Several sheet-steel housings on a vehicle have panels that come off for service. Each panel screw needs a thread inside the housing, close to a wall or a folded edge. One small part should serve at all twelve places: 720 a year.

- Panels are 3 mm sheet, held by M6 × 12 button screws.
- The part's face lies against the panel's inner side.
- The screw's axis is 12.5 mm from the inner face of the wall that carries the part. That wall is 3 mm mild steel and lies beside the screw.
- Places differ in which side the wall is on.
- Panels come off many times in the vehicle's life.
- The housings are welded first and powder coated afterwards.

A 3 mm wall is too thin to tap in its edge, and these threads are used often. A solid block with a full thread lasts better, and can simply be welded to the wall.

The block is 25 mm square with the M6 hole in its middle. The axis is therefore 12.5 mm from all four sides, and any side can go against the wall. There is no left or right version.

It is cut from 12.7 mm S235 plate, which welds readily to the housings, and tapped right through. The screw passes 3 mm of panel and engages 9 mm of thread, one and a half times its diameter. Its tip stays inside the block, where it can't damage cables. The block is coated together with its housing, with a silicone plug right through the thread: powder on its flanks would keep the screw out.

The part in CadQuery (millimetres):

```python
"""Weld lug."""

import cadquery as cq

T13 = 12.7

WELD_LUG = 25


def make_weld_lug():
    return (
        cq.Workplane("XY")
        .rect(WELD_LUG, WELD_LUG)
        .extrude(-T13)
        .faces(">Z")
        .workplane(origin=(0, 0, 0))
        .hole(6)  # M6
    )


result = make_weld_lug()
```
